10,500 of these small brackets a year will carry the shelves of a dry cabinet, seven to a shelf. Users move them by hand.

- They hang in an upright: a flat face of 1.21 mm sheet with slots 12 x 12 mm, 30 mm apart, and over 20 mm of free depth behind it.
- The shelf's underside is level with the middle of a slot. Its edge is a lip 18 mm wide that starts about 8 mm from the upright's face and ends 26 mm from it. Above the lip, 18 mm are free.
- The shelf must not slide off, yet must lift out by hand.
- A shelf holds 100 kg. Count on 250 N for one bracket, as if only four of the seven were bearing, acting up to 26 mm from the face.
- No tools, and no loose parts over the wafers.
- Dry nitrogen, room temperature.

At 10,500 a year a progressive die pays, so I shape the clip for one: a strip of 304, 1.52 mm thick, notched and folded into a U with two cheeks. The U is 11.4 mm wide and fits the 12 mm slot with little side play.

Each cheek has two hooks 30 mm apart. They drop 5 mm behind the slot's lower edge, so the load keeps them seated; lifting the clip 5.5 mm frees it. The cheeks run 44 mm down the upright, which gives the load a long lever to lean on. If the upper hooks alone hold it, they pull with 250 x 26 / 33 = 197 N. Bearing at their tips, 5 mm below the neck, that is 985 N·mm on 8.5 mm³, or 116 MPa.

The clip reaches 33 mm out and ends in a nib 4 mm high. This stands some 2.5 mm behind the shelf's lip and stops it from sliding off, but the shelf lifts over it easily.

The part in CadQuery (millimetres):

```python
"""Shelf clip. Two cheeks with two hooks each; the shelf lies on z = 0, between upright and nib."""

import cadquery as cq

SLOT = 12
SLOT_PITCH = 30
CLIP_T, CLIP_W, CLIP_REACH, CLIP_H, CLIP_WEB = 1.52, 11.4, 33, 44, 14
NIB_L, NIB_H = 4.5, 4  # stands behind the shelf's lip
HOOK_GAP, HOOK_BACK, HOOK_H = 1.9, 6, 11
CHEEK = [(-CLIP_REACH, NIB_H), (NIB_L - CLIP_REACH, NIB_H), (NIB_L - CLIP_REACH, 0), *[(y, z - drop) for drop in (0, SLOT_PITCH) for y, z in (
    (0, 0), (HOOK_BACK, 0), (HOOK_BACK, -HOOK_H), (HOOK_GAP, -HOOK_H), (HOOK_GAP, -SLOT / 2), (0, -SLOT / 2))][1:],
    (0, -CLIP_H), (-6, -CLIP_H), (5 - CLIP_REACH, -CLIP_WEB), (-CLIP_REACH, -CLIP_WEB)]


def channel(width, depth, height, t):
    """A channel on its back, bent with an inner radius of t."""
    inside = (
        cq.Workplane("XY", origin=(0, t, 0))
        .box(width - 2 * t, depth, height, centered=(True, False, True))
        .edges("|Z and <Y").fillet(t)
    )
    return (
        cq.Workplane("XY")
        .box(width, depth, height, centered=(True, False, True))
        .edges("|Z and <Y").fillet(2 * t)
        .cut(inside)
    )


cheeks = cq.Workplane("YZ").polyline(CHEEK).close().extrude(CLIP_W, both=True)

result = (
    channel(CLIP_W, CLIP_REACH + HOOK_BACK, 2 * CLIP_H, CLIP_T)
    .translate((0, -CLIP_REACH, 0))
    .intersect(cheeks)
)
```
